A conveyor's gear reducer hangs on a sliding plate, and moving it tightens the drive chain. A screw pushes the plate along; this part holds the screw. Annual need: 300.

- It is bolted up against the underside of a strut channel 41.3 mm wide, which lies across the push. M10 nuts slide in the strut's slot, on its middle line.
- The screw is an M10, 90 mm long, square to the strut and 30 mm below its underside, fixed by a nut on each side of this part.
- The plate's lip, on which the screw's tip bears, starts 25 mm behind the strut's middle line and moves 24 mm further away.
- The chain pushes back with 1.15 kN in running. Clamped bolts in the sliding plate hold the peaks at starting.
- Dry, indoors.

An angle is the simplest shape between a horizontal face and a horizontal screw 30 mm below it. It is laser-cut from S235 and folded once.

Thickness is settled by the bend. 1.15 kN acts 27.6 mm below the middle of the upper leg, which gives 32 N m. Over a width of 90 mm and 4.76 mm of thickness that is 93 MPa. In 3 mm sheet it would be about 240 MPa, the yield point.

Two 11 mm holes, 50 mm apart, take the strut bolts. The hanging leg is 45 mm deep, with an 11 mm hole at 30 mm for the screw.

The leg's outer face is 26 mm ahead of the strut's middle line. The 90 mm screw then has room for both nuts and still follows the lip through its 24 mm.

The part in build123d (millimetres):

```python
"""Push angle. Bolted under the strut; its leg holds the push screw between two nuts.

Drawn upside down: the face that meets the strut lies on z = 0, and the leg rises from it. y counts from the strut's middle line, and ahead is toward -y.
"""

from build123d import *

INCH = 25.4
GAUGE = 3.04  # 11 gauge
PLATE = 4.76
HOLE_M10 = 11
STRUT = 1.625 * INCH
PUSH_W, PUSH_H, PUSH_REACH, PUSH_BOLTS = 90, 45, 26, 50
PUSH_DROP = 30
ABOUT_Y = (90, 0, 0)


def flange(start, end, height, t=GAUGE, past=(0, 0), angle=90):
    """A bend and its leg. The web lies on z = 0 to the left of the edge from start to end; stood upright, the leg rises to height, and it runs past the bend's two ends."""
    start, end = Vector(start), Vector(end)
    along, length = (end - start).normalized(), (end - start).length
    section = Plane(origin=end, x_dir=along.cross(Vector(0, 0, 1)), z_dir=-along)
    knee = Pos(0, 2 * t) * Rot(0, 0, angle - 90)
    with BuildPart() as bent:
        with BuildSketch(section):
            with Locations((0, 2 * t)):
                Circle(2 * t)
                Circle(t, mode=Mode.SUBTRACT)
            Rectangle(2 * t, 2 * t, align=Align.MIN, mode=Mode.INTERSECT)
            with Locations(knee):
                Rectangle(3 * t, 3 * t, align=Align.MIN, mode=Mode.SUBTRACT)
        extrude(amount=length)
        with BuildSketch(section.offset(-past[1])):
            with Locations(knee * Pos(t, 0)):
                Rectangle(t, height - 2 * t, align=Align.MIN)
        extrude(amount=length + sum(past))
    return bent.part


def panel(x0, x1, y0, y1, corner=0):
    """A rectangle between these edges, its corners cut off where two bends meet."""
    with BuildSketch() as face:
        with Locations((x0, y0)):
            Rectangle(x1 - x0, y1 - y0, align=Align.MIN)
        if corner:
            chamfer(face.vertices(), corner)
    return face.sketch


def pins(d, length, points, rotation=(0, 0, 0)):
    """Cylinders about these points: the holes through flanges."""
    with BuildPart() as rods:
        with Locations(*points):
            Cylinder(d / 2, length, rotation=rotation)
    return rods.part


half, root = PUSH_W / 2, 2 * PLATE - PUSH_REACH
with BuildPart() as angle:
    with BuildSketch():
        add(panel(-half, half, root, STRUT / 2))
        with GridLocations(PUSH_BOLTS, 0, 2, 1):
            Circle(HOLE_M10 / 2, mode=Mode.SUBTRACT)
    extrude(amount=PLATE)
    add(flange((-half, root), (half, root), PUSH_H, t=PLATE))
    add(pins(HOLE_M10, 4 * PLATE, [(0, -PUSH_REACH, PUSH_DROP)], ABOUT_Y), mode=Mode.SUBTRACT)

result = angle.part
```
